Closing the head of a bottle-top burette from behind, this half of the housing also holds the solar panel that feeds the display, and a data socket. It meets the front half, which is rounded to a 31 mm radius, at the glass cylinder's axis; from there and from the wheel shaft's height, the front half's four screw bosses, 6 mm thick, end 11 mm forward at ±17 mm sideways, 45 mm below and 55.5 mm above, the mechanism reaches 18.3 mm back, the panel of 76 x 36 x 2 mm is centred 11 mm above, and the socket's M6 neck, 4.5 mm long with a 1.8 mm nut, 42 mm below. Both halves form a foot that stands 116 mm below in a 40.3 mm seat, held by a 40 mm circlip, 4.85 mm above the foot's end, which a wave washer presses down with a constant 100 N, against 50 N of lift; yearly need is 3,000, for benches with 200 lx and wet wiping. The halves also share a barrel round the wheel shaft, 17 mm forward, which is 66 mm long and 59 mm thick, or 55.6 mm at its ends. Round the glass a guard sleeve rises to 51 mm below the shaft's height, 33.4 mm thick in the foot and 28.2 mm above it. In the roof, 67.5 mm above the shaft, sits a top cap 26 mm wide, with a flange of 30 mm, 1.8 mm thick, that starts 2.65 mm down; it stops the mechanism's rack, which pushes with up to 50 N.

A flat panel decides the shape. On a 31 mm radius its long edges would stand 5.8 mm off the wall, so the back is a flat about 45 mm wide, 34 mm behind the axis. A recess of 36.6 x 76.6 x 2 mm sets the panel flush, with another 2 mm of wall behind it and an opening for the leads.

Below the panel the flat ends in a round chin, which still gives the socket a level seat. The wall is 2 mm there, so 2.5 mm of the socket's neck are left for the nut.

The screws go in from behind through four deep cups that reach the front half's bosses. Each cup has a 2.5 mm floor, so short screws do. A recess 6.3 mm wide and 1 mm deep at its end fits over the boss and lines up the halves.

The shell is moulded in ASA, which bears light and wiping. The cavity's pins form the cups.

The model, in CadQuery:

```python
"""Rear shell."""

from math import acos, atan2, cos, degrees, radians, sin, sqrt, tan
import cadquery as cq

WALL = 2
SLOPE = 0.01  # draft of long flat faces
STAND_FLOOR = 3
BOTTLE_H = 225
RIM = STAND_FLOOR + BOTTLE_H
COCK = RIM + 35  # stopcock and spout; the valve unit's heights count from here
POD = COCK + 134  # wheel shaft; the head's heights count from here
DECK_TOP = 18
SLEEVE_R = 14
RING_AT = 18.2
RING_H = 12
RING_GAP = 0.3
RING_LIP = 2.2
FOOT_R, FOOT_BORE = 20, 17.2
WAVE_H = 2.4
SHIM_T = 1
CIRCLIP_GROOVE = 37.5
CIRCLIP_T = 1.75
WAVE_AT = COCK + RING_AT + RING_H - RING_LIP - WAVE_H
CIRCLIP_AT = WAVE_AT - SHIM_T - CIRCLIP_T
BODY_R = 31
HEAD_TOP = 67.5
DOME_R = 200
TOP_CAP_R = 13
HEAD_FOOT, FOOT_END = COCK + RING_AT + RING_H + RING_GAP - POD, COCK + DECK_TOP - POD
POD_Y, POD_R, POD_END_R, POD_HALF = -17, 29.5, 27.8, 33
BACK_Y, BACK_HALF, BACK_ROUND, BACK_TAPER = 34, 23.5, -39, 20
WINDOW_HIGH = -54
STEP_TOP = -94
PANEL_W, PANEL_H, PANEL_T, PANEL_Z, SOCKET_Z = 36, 76, 2, 11, -42
CUP_FLOOR_T = 2.5
SHELL_SCREWS, SHELL_JOINT = [(x, z) for x in (-17, 17) for z in (-45, 55.5)], -11


def rod(d, start, end, draft=0.0):
    """A round post or bore from start to end, which widens by the draft."""
    start = cq.Vector(start)
    way = cq.Vector(end) - start
    if draft:
        return cq.Solid.makeCone(d / 2, d / 2 + way.Length * tan(radians(draft)), way.Length, start, way)
    return cq.Solid.makeCylinder(d / 2, way.Length, start, way)


def block(x, y, z):
    """A box between pairs of limits."""
    size = [abs(b - a) for a, b in (x, y, z)]
    return cq.Workplane("XY", origin=(min(x), min(y), min(z))).box(*size, centered=False)


def polar(r, angle):
    return r * cos(radians(angle)), r * sin(radians(angle))


def tower(wall):
    """The upright of the head with its flat back, wall inside its skin."""
    r, back = BODY_R - wall, BACK_Y - wall
    lean = degrees(atan2(BACK_Y, BACK_HALF) - acos(BODY_R / sqrt(BACK_Y**2 + BACK_HALF**2)))
    half = (r - back * sin(radians(lean))) / cos(radians(lean))
    dome = (
        cq.Workplane("XY")
        .sphere(DOME_R - wall)
        .rotate((0, 0, 0), (0, 1, 0), 90)
        .translate((0, 0, HEAD_TOP - DOME_R))
    )
    form = (
        cq.Workplane("XY", origin=(0, 0, HEAD_FOOT + wall / 2))
        .moveTo(*polar(r, lean))
        .threePointArc((0, -r), polar(r, 180 - lean))
        .lineTo(-half, back)
        .lineTo(half, back)
        .close()
        .extrude(200)
        .edges("|Z and >Y")
        .fillet(1.5)
        .intersect(dome)
    )
    if not wall:
        form = form.faces("%SPHERE").edges().fillet(0.8)
    # the back ends in a round chin
    chin = (
        block((-40, 40), (0, 40), (HEAD_FOOT - 1, BACK_ROUND))
        .cut(rod(2 * r, (0, 0, HEAD_FOOT - 1), (0, 0, 0)).rotate((0, 0, 0), (0, 0, 1), -90))
        .cut(rod(2 * (BACK_HALF - wall), (0, BACK_Y + 1, BACK_ROUND), (0, -1, BACK_ROUND), BACK_TAPER))
    )
    return form.cut(chin)


def barrel(wall):
    return (
        cq.Workplane("XY")
        .moveTo(-POD_HALF, POD_END_R - wall)
        .threePointArc((0, POD_R - wall), (POD_HALF, POD_END_R - wall))
        .lineTo(POD_HALF, 0)
        .lineTo(-POD_HALF, 0)
        .close()
        .revolve(360, (0, 0, 0), (1, 0, 0))
        .intersect(block((wall - POD_HALF, POD_HALF - wall), (-40, 40), (-40, 40)))
        .translate((0, POD_Y, 0))
    )


def storey(low, high):
    """All between two heights, with draft both ways from the parting."""
    lean = 50 * SLOPE
    return (
        cq.Workplane("YZ", origin=(-50, 0, 0))
        .polyline([(-50, low + lean), (0, low), (50, low + lean), (50, high - lean), (0, high), (-50, high - lean)])
        .close()
        .extrude(100)
    )


def casing():
    """What both shells share: tower, barrel, the decks above and below the front half's window, and the foot with the circlip's groove."""
    low, high = CIRCLIP_AT - POD, CIRCLIP_AT + CIRCLIP_T + 0.1 - POD
    room = tower(WALL).intersect(
        storey(WINDOW_HIGH + WALL, 90)
        .union(storey(STEP_TOP, WINDOW_HIGH))
        .union(storey(HEAD_FOOT + 2.8, STEP_TOP - 2.4))
    )
    foot = (
        cq.Workplane("XZ")
        .polyline([
            (0, FOOT_END), (FOOT_R - 0.3, FOOT_END), (FOOT_R, FOOT_END + 0.5), (FOOT_R, low),
            (CIRCLIP_GROOVE / 2, low), (CIRCLIP_GROOVE / 2, high), (FOOT_R, high),
            (FOOT_R, HEAD_FOOT + 1), (0, HEAD_FOOT + 1),
        ])
        .close()
        .revolve(360, (0, 0, 0), (0, 1, 0))
    )
    case = (
        tower(0)
        .union(barrel(0))
        .edges("%BSPLINE")
        .filter(lambda e: abs(e.Center().z) < POD_R)  # where barrel and tower meet
        .fillet(1.5)
        .intersect(storey(HEAD_FOOT, 90))
        .union(foot)
        .cut(room)
        .cut(rod(2 * FOOT_BORE, (0, 0, FOOT_END), (0, 0, HEAD_FOOT + 4)))
        .cut(rod(2 * SLEEVE_R + 1.2, (0, 0, HEAD_FOOT), (0, 0, WINDOW_HIGH + 5)))
        .cut(rod(2 * TOP_CAP_R + 0.3, (0, 0, HEAD_TOP - 5), (0, 0, HEAD_TOP + 1)))
    )

    # ribs under the top cap's flange
    widen = 2 * 40 * tan(radians(0.6))
    ribs = cq.Workplane("XY")
    for s in (-1, 1):
        for x in (-6, 6):
            ribs = ribs.add(
                cq.Workplane("XZ", origin=(x, 0, HEAD_TOP - 3.5))
                .rect(0.8, 6.5)
                .workplane(offset=s * 40)
                .rect(0.8 + widen, 6.5 + widen)
                .loft()
            )
    cap = (
        cq.Workplane("XZ")
        .polyline([
            (0, 50), (TOP_CAP_R - 0.5, 50), (TOP_CAP_R - 0.5, HEAD_TOP - 4.6),
            (TOP_CAP_R + 2.3, HEAD_TOP - 4.6), (TOP_CAP_R + 2.3, 70), (0, 70),
        ])
        .close()
        .revolve(360, (0, 0, 0), (0, 1, 0))
    )
    return case.union(ribs.combine().intersect(tower(WALL / 2)).cut(cap))


def wedge(half):
    """All within half of the middle, with draft toward the back."""
    return (
        cq.Workplane("XY", origin=(0, 0, -120))
        .polyline([(-half, 0), (half, 0), (half - 40 * SLOPE, 40), (40 * SLOPE - half, 40)])
        .close()
        .extrude(240)
    )


def screw_cup(x, z, joint, back):
    """A hollow post from the back that a screw clamps on a boss of the front shell, and its bore."""
    return rod(9, (x, joint - 1, z), (x, back, z), 0.6), [
        rod(6.2, (x, joint + CUP_FLOOR_T, z), (x, back + 2, z), 0.6),
        rod(3.2, (x, joint, z), (x, back, z)),
        rod(6.3, (x, joint - 1, z), (x, joint, z)),
    ]


shell = (
    casing()
    .intersect(wedge(POD_HALF))
    .cut(barrel(WALL + 0.1).intersect(wedge(POD_HALF - WALL - 0.15)))
    .union(block(
        (-PANEL_W / 2 - WALL, PANEL_W / 2 + WALL),
        (BACK_Y - PANEL_T - WALL, BACK_Y - 1),
        (PANEL_Z - PANEL_H / 2 - WALL, PANEL_Z + PANEL_H / 2 + WALL),
    ))
)
for x, z in SHELL_SCREWS:
    post, bores = screw_cup(x, z, SHELL_JOINT, BACK_Y - 1)
    shell = shell.union(post)
    for bore in bores:
        shell = shell.cut(bore)

# recess for the solar panel
shell = shell.cut(
    cq.Workplane("XZ", origin=(0, BACK_Y, PANEL_Z)).rect(PANEL_W + 0.6, PANEL_H + 0.6).extrude(PANEL_T)
)
# openings for its leads and for the data socket
shell = shell.cut(cq.Workplane("XZ", origin=(0, BACK_Y, PANEL_Z)).slot2D(16, 8).extrude(6))
shell = shell.cut(cq.Workplane("XZ", origin=(0, BACK_Y, SOCKET_Z)).circle(3.1).extrude(6))

result = shell
```
